The cage that carries our control cabinet is open on top, and drips and dropped tools go straight in. It needs a cover. The top frame is 1255 long and 530 wide over its tubes, which are 60 square. Put the datum in the middle of it, x along.

The cover rests on the two long steel tubes and on three cross tubes flush with them, centred at x = −597.5, −117.5 and 597.5, and can only be fixed from above. Eight M10 cap screws, heads 16 across, hold the cage up. They stand below the cover at x = −165.5, −69.5, 549.5 and 645.5, each at y = ±70, and a key must reach them from above at any time. Their heads sit on two steel plates, 130 along x and 200 across, centred at x = −117.5 and 597.5, with their tops 60 mm below the cover. Nobody stands on it. Overspray settles on it. Twelve a year.

It only has to keep things out, so 2 mm DC01 sheet is enough, cut flat on the laser with nothing to fold.

I make it 1,235 x 510, which is 10 mm inside the frame all round. That strip of bare tube gives the fillet weld somewhere to sit and keeps the sheet's edge from standing out past the cage.

The screws need openings. Six holes of 30 mm stand over the heads at x = −165.5, −69.5 and 549.5, wide enough for a 16 mm head to be lifted out and not just turned. Left open, they miss the need to keep drips out: the plates under the heads catch what falls straight through, but end only 2 mm past the holes, and water runs over that edge into the cage. So each of the six must get a push-in rubber plug, for a 30 mm hole in 2 mm sheet, which a fitter pulls out by hand to let the key in. The last pair, at 645.5, lies 28 mm beyond the sheet's end, so it's open already and needs no hole. Fitters reach over the edges and through the holes, so both are broken by 0.3 mm and the corners are rounded to 4 mm.

The part in FreeCAD (millimetres):

```python
"""Cage roof."""

from math import pi

import FreeCAD as App
import Part
from FreeCAD import Vector


def corners(x, y):
    return [(a, b) for a in (-x, x) for b in (-y, y)]


EDGE_BREAK, FINGER_HOLE = 0.3, 25  # cut edges that a hand or a cable meets are broken, in holes from this size
PAD_SCREWS = corners(48, 70)
TUBE = (60, 60, 3)
CAGE_W = 530
POST_XS = (-825, -345)
TOP_RAIL_ENDS = (-855, 400)
PAD_XS = (POST_XS[1], TOP_RAIL_ENDS[1] - TUBE[0] / 2)
ROOF_T = 2


def holes(points, d, depth):
    return [Part.makeCylinder(d / 2, depth, Vector(x, y, 0)) for x, y in points]


def span(ends):
    return ends[1] - ends[0]


def break_edges(part):
    """Chamfers a plate's outline, and the openings that take a finger, on both faces."""
    faces = sorted(part.Faces, key=lambda f: f.CenterOfMass.z)
    rims = [wire for face in (faces[0], faces[-1]) for wire in face.Wires if wire.Length > pi * FINGER_HOLE]
    return part.makeChamfer(EDGE_BREAK, [edge for wire in rims for edge in wire.Edges])


def plate(width, length, thickness, *patterns, radius=4, broken=False):
    """A cut plate on z = 0 with patterns of through holes (points, diameter)."""
    part = Part.makeBox(width, length, thickness, Vector(-width / 2, -length / 2, 0))
    upright = [e for e in part.Edges if abs(e.CenterOfMass.z - thickness / 2) < 1e-6]
    part = part.makeFillet(radius, upright)
    for points, d in patterns:
        part = part.cut(holes(points, d, thickness))
    if broken:
        part = break_edges(part)
    return part


def shifted(points, *places):
    return [(x + u, y + v) for u, v in places for x, y in points]


over_lugs = shifted(PAD_SCREWS, *[(x - sum(TOP_RAIL_ENDS) / 2, 0) for x in PAD_XS])
length = span(TOP_RAIL_ENDS) - 20

result = plate(length, CAGE_W - 20, ROOF_T, ([p for p in over_lugs if p[0] < length / 2], 30), broken=True)
Part.show(result)
```
